Behind the panel of a vacuum oven, this part joins the chamber's tube to a gauge and two valves, one for the pump and one for nitrogen.

Depths are from the panel's front face, on the gauge's axis.

- Gauge: R 1/4 taper thread from 30 to 43 mm deep. It must come tight with the dial upright, so this part needs 3 mm of movement forward and back.
- Valves: axes 52.5 mm either side. Each has a plain 9.9 mm tail ending at 45.2 mm, with an O-ring centred 4 mm from its end, for a 10 mm bore.
- Chamber tube: an elbow with an R 1/8 tail, on the gauge's axis behind, its seat at 64 mm.
- Nuts on the gauge leave 24 mm of height between them.
- Vacuum to 1 mbar, nitrogen to 0.34 bar, water and solvent vapour; no paint or zinc.
- The shop taps parallel pipe threads only.
- 400 a year.

One block replaces a string of tees, and it can slide. The gauge's taper thread decides where the block comes to rest, while the valve tails seal on O-rings at any depth within 3 mm either way.

It is bare 6061 aluminium, sawn from flat bar to 144 × 20 × 30 mm, then drilled, reamed and tapped in a jig. The 20 mm height passes between the gauge's nuts and leaves 3.4 mm of wall beside the Rp 1/4 thread.

An 8.8 mm gallery, drilled from both ends, links all the ports. Its ends are tapped Rp 1/8 for plugs. The length keeps those threads 5.5 mm clear of the valve bores.

The gallery's axis lies 16.5 mm behind the front face, so it breaks into the valve bores 12.1 mm down. With the block fully forward, the O-ring's far edge reaches 11.2 mm and still runs on whole bore. Each bore is reamed to 10 mm, with a 12 mm lead-in that eases the ring in uncut.

The model, in OpenSCAD:

```openscad
// Manifold. The tee on the gauge's stem (Rp 1/4). It slides 3 either way on the valves' tails, to wherever that thread comes tight
// z = 0 is the block's front face, at mid-slide 34 behind the panel's front face; z points toward the panel and y up

$fn = 96;

GAUGE_X = 35;
VALVE_PITCH = 105;
VALVE_XS = [GAUGE_X - VALVE_PITCH / 2, GAUGE_X + VALVE_PITCH / 2];
PIPE8 = 9.73;
PIPE8_DRILL = 8.8;
PIPE4 = 13.16;
PIPE4_DRILL = 11.8;
PORT_TAP = 9;
GAUGE_TAP = 13;
MANIFOLD_L = 144;
MANIFOLD_H = 20;
MANIFOLD_T = 30;
GALLERY = 16.5;
POINT = tan(31);  // height of a drill's cone over its radius
TAIL_SEAT = 10;
TAIL_DRILL = TAIL_SEAT - 0.2;
TAIL_LEAD_IN = TAIL_SEAT + 2;
TAIL_DEEP = 22;
eps = 0.01;

// A stepped hole up from z = 0, with a drill's point and a 45 degree lead-in of width c.
module drilled(d, depth, tap, tap_depth, c = 0) {
    rotate_extrude()
        polygon([
            [0, -eps],
            [tap / 2 + c + eps, -eps],
            [tap / 2, c],
            [tap / 2, tap_depth],
            [d / 2, tap_depth],
            [d / 2, depth],
            [0, depth + d / 2 * POINT]
        ]);
}

// The bore from end to end, tapped at both.
module gallery() {
    rotate([0, 90, 0])
        cylinder(h = MANIFOLD_L + 2, d = PIPE8_DRILL, center = true);
    for (side = [-1, 1])
        translate([side * MANIFOLD_L / 2, 0, 0])
            rotate([0, 90, 0])
                cylinder(h = 2 * PORT_TAP, d = PIPE8, center = true);
}

difference() {
    translate([-MANIFOLD_L / 2, -MANIFOLD_H / 2, -MANIFOLD_T])
        cube([MANIFOLD_L, MANIFOLD_H, MANIFOLD_T]);

    translate([0, 0, -GALLERY])
        gallery();

    // gauge port, in the front face
    rotate([180, 0, 0])
        drilled(PIPE4_DRILL, GAUGE_TAP + 3, PIPE4, GAUGE_TAP);

    // port for the chamber tube's elbow, in the back face
    translate([0, 0, -MANIFOLD_T])
        drilled(PIPE8_DRILL, PORT_TAP + 2, PIPE8, PORT_TAP);

    // seats of the valves' tails
    for (x = VALVE_XS)
        translate([x - GAUGE_X, 0, 0])
            rotate([180, 0, 0])
                drilled(TAIL_DRILL, TAIL_DEEP, TAIL_SEAT, TAIL_DEEP - 0.5,
                        c = (TAIL_LEAD_IN - TAIL_SEAT) / 2);
}
```
